- Purpose: helps an axe blade's root to grip a motor shaft. One sits at each end of the shaft, inboard of the blade.
- Positions are along the shaft from the gearbox's middle plane, in mm.
- Shaft: acetal, 5.4 diameter, two flats 3.7 apart and 3.93 wide, from 9.9 to the shaft's end at 18.4.
- The blade and its backing disc, both wood, already fill 13.4 to 18.4 and bear on the same flats.
- Gearbox case: ends at 9.4. It must never be rubbed.
- A fixed plate from 9.4 to 11.9 surrounds the shaft with a 12.2 hole.
- Load: 0.22 N m when a blow lands, shared by both ends, thousands of times.
- 10,000 a year.

What limits the root is pressure on the flats. With blade and disc alone, 5 mm at each end, a blow gives 6 × 220 / (3.93² × 10) = 8.5 MPa on the wood. A third sheet brings that to 5.7 MPa, so the collar is one more layer of 2.5 mm plywood, laser-cut and glued to the disc.

It fills 10.9 to 13.4 mm. That keeps it on the flats, 1 mm past their start, and 1.5 mm away from the gearbox.

It also reaches 1 mm into the fixed plate's hole, which sets the diameter: 10.5 mm leaves 0.85 mm all round for a shaft that runs in plain plastic bearings. The hole is 3.62 × 5.32 mm, 0.08 mm under the shaft both ways, for a press fit. At its narrowest the ring is still 2.6 mm wide.

The model, in build123d:

```python
"""Axe collar. Glued to the inboard face of the blade's backing disc.

z runs along the shaft, but from a face of the collar, not from the gearbox's middle plane. Either face may go inboard.
"""

from build123d import *

PLY = 2.5  # basswood model plywood, 2.4 to 2.6
GRIP = 0.08  # the hole is so much smaller than the shaft, both ways
SHAFT_D = 5.4
SHAFT_FLATS = 3.7
SHAFT_FIT = (SHAFT_FLATS - GRIP, SHAFT_D - GRIP)  # holes in plywood press on the shaft
COLLAR_D = 10.5


def flatted(across, diameter=SHAFT_D):
    """Section of the motor's shaft: a circle with two flats, which lie along x."""
    with BuildSketch() as sketch:
        Circle(diameter / 2)
        Rectangle(diameter + 1, across, mode=Mode.INTERSECT)
    return sketch.sketch


diameter = COLLAR_D
thickness = PLY

with BuildPart() as disc:
    with BuildSketch():
        Circle(diameter / 2)
        add(flatted(*SHAFT_FIT), mode=Mode.SUBTRACT)
    extrude(amount=thickness)

result = disc.part
```
